Two thirds of the way out along a drone's spray boom sits a joint that lets the outer part fold back by 180 degrees, and this part is its inner half, fixed for good to a 20 mm aluminium tube with a 1 mm wall. The tube's axis passes 13 mm below the pivot when the boom is spread, and the tube ends 12 mm short of it. The outer half has a tongue 9 mm thick with an eye of 10 mm radius, a 1 mm washer on either side and an M5 x 30 bolt with a lock nut up to 6.8 mm high; spread, its round 26 mm end face meets this part in the plane of the pivot. A load of 10 N may press down 198 mm further out, in a mist of crop chemicals, and 2,000 pieces a year are needed.

Pivot above, end face below: the load then closes the joint instead of opening it. It makes 10 x 0.198 = 2 N m, so the end face takes about 2,000/13 = 150 N and the pin the same. That is light work for PA6-GF30, which moulds to shape and stands the wet.

The body is a 26 mm cylinder, 36 mm long. Its socket is 20.2 mm wide and 24 mm deep, which gives the adhesive a 0.1 mm film over some 1,500 mm². Below the tube's seat it is cored out, to avoid a thick lump.

The eye is 20 mm wide with an 11 mm gap for tongue and washers, so each cheek is 4.5 mm thick. With the nut, up to 26.8 mm of the 30 mm bolt is used. The pin hole is 5.4 mm. The end face has 1 degree of draft from the parting plane.

The part in CadQuery (millimetres):

```python
"""Boom fork. The pivot runs along y through the origin; the tube comes in from -z, and +x points down when the boom is spread."""

import math
import cadquery as cq

BOOM_WALL = 1
KNUCKLE_W, KNUCKLE_L, KNUCKLE_SEAT, EYE_R, FORK_EYE = 26, 36, 12, 10, 9
FORK_GAP = 11
FORK_W = 20
LEG_D = 20
RIB = 2.5  # the wall that a cored moulding keeps
DRAFT = 1


def tan(degrees):
    return math.tan(math.radians(degrees))


def parted(sketch, half, angle=DRAFT):
    """A prism on both sides of the sketch, where its mould parts, with draft both ways."""
    return sketch.extrude(half, taper=angle).mirror("XZ", union=True)


def cored(place, way, d, depth, angle=DRAFT):
    """The hole that a mould's pin leaves; it goes in from the place along the way, and narrows by the draft."""
    cone = cq.Solid.makeCone(d / 2, d / 2 - depth * tan(angle), depth, cq.Vector(*place), cq.Vector(*way))
    return cq.Workplane(obj=cone)


HALF = KNUCKLE_W / 2
PIN_HOLE, EYE_ROOM = 5.4, EYE_R + 0.4


def knuckle_socket():
    """The room for a boom tube, which runs along -z beside the pin, and the hollow under its seat."""
    hollow = cored((HALF, 0, -KNUCKLE_SEAT), (0, 0, 1), LEG_D - 2 * BOOM_WALL, KNUCKLE_SEAT - 3)
    eye_wall = cq.Workplane("XZ").circle(EYE_ROOM + RIB).extrude(HALF, both=True)
    tube = (
        cq.Workplane("XY", origin=(HALF, 0, -KNUCKLE_L))
        .circle((LEG_D + 0.2) / 2)
        .extrude(KNUCKLE_L - KNUCKLE_SEAT)
    )
    return hollow.cut(eye_wall).union(tube)


def knuckle(wide, radius):
    """The end of a boom tube: a socket, and an eye of this width and radius."""
    end = cq.Workplane("XY", origin=(HALF, 0, -KNUCKLE_L)).circle(HALF - 0.05).extrude(KNUCKLE_L)
    butt = cq.Workplane("XZ").moveTo(HALF, -KNUCKLE_L).rect(4 * HALF, 2 * KNUCKLE_L)
    end = end.intersect(parted(butt, KNUCKLE_W))  # draft on its butt
    for side in (-1, 1):
        end = end.cut(cored((0, side * HALF, 0), (0, -side, 0), 2 * EYE_ROOM + 0.3, HALF - wide / 2))
    end = end.union(parted(cq.Workplane("XZ").circle(radius), wide / 2))
    pin = cq.Workplane("XZ").circle(PIN_HOLE / 2).extrude(FORK_W / 2, both=True)
    return end.cut(knuckle_socket()).cut(pin)


def fork_gap():
    """The room for a tongue between two eyes."""
    return (
        cq.Workplane("XZ", origin=(0, FORK_GAP / 2, 0))
        .circle(EYE_ROOM)
        .extrude(FORK_GAP)
        .edges("%CIRCLE")
        .fillet(EYE_ROOM - FORK_EYE - 0.1)
    )


result = knuckle(FORK_W, FORK_EYE).cut(fork_gap())
```
